Background: a free-running rubber roller presses carrier tape onto its feed wheels. It turns on two ball bearings, and this part carries them between two arms.

Positions are from the roller's front face.

- The bearings have an 8 mm bore and are 5 mm wide, at 0 to 5 and 75 to 80 mm. Their inner rings are about 10.6 mm across outside.
- Between the bearings the roller's bore is 14 mm and must not be touched.
- The arms are 8 mm thick, at −9 to −1 and 81 to 89 mm, with 8 mm bores. The part stands still in them, held by an M4 set screw in each arm, and must not stick out.
- The roller must not wander along its axis.
- Load: 20 N across the roller, at worst all on one bearing.
- The machine runs whole shifts indoors and is cleaned with alcohol.
- Make 150 a year.

The axle has to place two bearings 70 mm apart and hold them there. Shoulders on the axle set the distance without a spacer tube, and a press fit keeps the inner rings against them.

It is turned from 303 stainless, which needs no coating against alcohol. The middle is 10 mm in diameter from 5 to 75 mm, and both ends are 8 mm. Each shoulder stands 1 mm high: enough to stop an inner ring, yet inside its 10.6 mm outer edge, so it can't rub on the rest of the bearing. In the roller's 14 mm bore it leaves 2 mm all round.

The 98 mm length ends flush with the outer faces of both arms. Each end has a 0.5 mm chamfer to lead it into bearing and arm.

Strength doesn't set the diameter. With all 20 N on one bearing, 3.5 mm from the arm, the moment is 70 N·mm; on 50 mm³ that is 1.4 MPa. The bearing's bore decides.

The model, in CadQuery:

```python
"""Roller axle. Origin: the roller's front face."""

import cadquery as cq

ROLLER_L = 80
ARM_T = 8

# Both ends are chamfered.
axle = (
    cq.Workplane("XY", origin=(0, 0, -ARM_T - 1))
    .circle(8 / 2)
    .extrude(ROLLER_L + 2 * (ARM_T + 1))
    .faces("<Z or >Z")
    .edges()
    .chamfer(0.5)
)
shoulder = cq.Workplane("XY", origin=(0, 0, 5)).circle(10 / 2).extrude(ROLLER_L - 10)

result = axle.union(shoulder)
```
